This part carries a massage head's force sensor out from a robot's tool flange. Datum: the flange's face, mm.
- Flange: ISO 9409-1-50-7-M6, its 63 h8 spigot 4 high, M6 threads 8 deep, dowel hole at 0°. Outside it is 104 across.
- A cable plug, 15 across, stands in the middle up to +8; its lead goes on to the sensor.
- Sensor carrier: 65.9 across, 14 high. It drops in from the far end and rests at +55, with four radial M4 threads at +61, from 45°.
- The pad's bracket starts at +86 and must touch nothing but the sensor. A foam ring, 67 to 72 across and 1.5 thick when free, closes the gap at about 1.
- A stretch cuff for 80 to 110 diameters covers the outside to +78 and should hide the screws.
- Load: 145 N along, 89 N across at +132.
- Under 0.85 kg. 200 a year.

The load is small: 89 N × 0.132 m = 12 N m at the flange. Fit and weight decide the shape. I turn it from 6061 bar and paint it black.

The flange end is 104 across to match its neighbour, then tapers to an 84 neck, which the cuff grips. The recess over the spigot is 3.5 deep, so the faces meet and the rim stays 0.5 clear. Four M6 screws pass a 9 mm floor; M6 × 16 leaves 7 in the thread. A pressed dowel sets the angle, and a 20 mm hole clears the plug.

The bore steps from 62 to 66 at +55, a 2 mm shoulder for the carrier. There the wall is 9 mm, enough to sink four M4 heads under the cuff. The body ends at +85, which leaves the foam its 1 mm.

Sixteen blind holes, 12 × 26, take 127 g out of the thick shoulder and bring the part to about 0.73 kg.

The model, in CadQuery:

```python
"""Tool body. The flange's face, the brief's datum, is at z = 45; z points from there to the pad."""

import math
import cadquery as cq

FLANGE_FACE = 45  # the brief's datum, from the program's origin
GAP = 1  # between the body's end and the pad's bracket
PILOT = 0.1
FLOAT = 0.02
PIN_FIT = 0.02  # a dowel's hole is so much under size where it is pressed in, and over size where it slides in
LEAD_IN = 0.5
CLEAR = {2: 2.4, 2.5: 2.9, 3: 3.4, 4: 4.5, 5: 5.5, 6: 6.6}
SUNK_HEAD, SUNK_BELOW = 2.24, 0.3  # ISO 10642: head to thread, and how far it lies under a round face
FLANGE_D = 104
FLANGE_END = 41
ISO_PCD = 50
ISO_SPIGOT = 63
ISO_DOWEL = (6, 12)
TOOL_FLOOR, TOOL_BORE, TOOL_SCREW, TOOL_CABLE_HOLE = 54, 62, (6, 16), 20
TOOL_SHOULDER, TOOL_NECK, TOOL_END = 57, (84, 84), 131
TOOL_RIM, LIGHTENING, LIGHTENING_PCD, LIGHTENING_HOLES = FLANGE_END + 0.5, (12, 26), 79, 16  # blind holes that take 127 g out of the tool's thick shoulder
CELL_SEAT_D = 66
CELL_SEAT_FROM = 100
SEAT_SCREW = (4, 16)
SEAT_SCREW_AT = 106


def tool_body_outline():
    """The (r, z) outline, with its outside square corners chamfered."""
    c = LEAD_IN
    flange, neck, seat = FLANGE_D / 2, TOOL_NECK[0] / 2, CELL_SEAT_D / 2
    bore, cable = TOOL_BORE / 2, TOOL_CABLE_HOLE / 2
    spigot = (ISO_SPIGOT - FLOAT + PILOT) / 2
    end = TOOL_END - GAP
    return [
        (flange - c, TOOL_RIM), (flange, TOOL_RIM + c),
        (flange, TOOL_SHOULDER),
        (neck, TOOL_NECK[1]),
        (neck, end - c), (neck - c, end),
        (seat + c, end), (seat, end - c),
        (seat, CELL_SEAT_FROM),
        (bore + c, CELL_SEAT_FROM), (bore, CELL_SEAT_FROM - c),
        (bore, TOOL_FLOOR),
        (cable + c, TOOL_FLOOR), (cable, TOOL_FLOOR - c),
        (cable, FLANGE_FACE + c), (cable + c, FLANGE_FACE),
        (spigot, FLANGE_FACE),
        (spigot, TOOL_RIM + c), (spigot + c, TOOL_RIM),
    ]


body = cq.Workplane("XZ").polyline(tool_body_outline()).close().revolve(360, (0, 0, 0), (0, 1, 0))

# flange screws and dowel, through the floor
floor = TOOL_FLOOR - FLANGE_FACE
flange_face = cq.Workplane("XY", origin=(0, 0, FLANGE_FACE))
body = (
    body.copyWorkplane(flange_face)
    .polarArray(ISO_PCD / 2, 45, 360, 4)
    .circle(CLEAR[TOOL_SCREW[0]] / 2)
    .cutBlind(floor)
)
body = (
    body.copyWorkplane(flange_face)
    .pushPoints([(ISO_PCD / 2, 0)])
    .circle((ISO_DOWEL[0] - PIN_FIT) / 2)
    .cutBlind(floor)
)

# lightening holes, from the rim
body = (
    body.copyWorkplane(cq.Workplane("XY", origin=(0, 0, TOOL_RIM)))
    .polarArray(LIGHTENING_PCD / 2, 0, 360, LIGHTENING_HOLES)
    .circle(LIGHTENING[0] / 2)
    .cutBlind(LIGHTENING[1])
)

# countersunk seat screws, started proud of the round neck
proud = 0.5
head = round(SUNK_HEAD * SEAT_SCREW[0] + 2 * SUNK_BELOW, 2)
grip = (TOOL_NECK[0] - CELL_SEAT_D) / 2 + 0.5
for angle in (45, 135, 225, 315):
    x, y = math.cos(math.radians(angle)), math.sin(math.radians(angle))
    r = TOOL_NECK[0] / 2 + proud
    mouth = cq.Plane(origin=(r * x, r * y, SEAT_SCREW_AT), xDir=(0, 0, 1), normal=(x, y, 0))
    body = (
        body.copyWorkplane(cq.Workplane(mouth))
        .pushPoints([(0, 0)])
        .cskHole(CLEAR[SEAT_SCREW[0]], head + 2 * proud, 90, depth=grip + proud)
    )

result = body
```
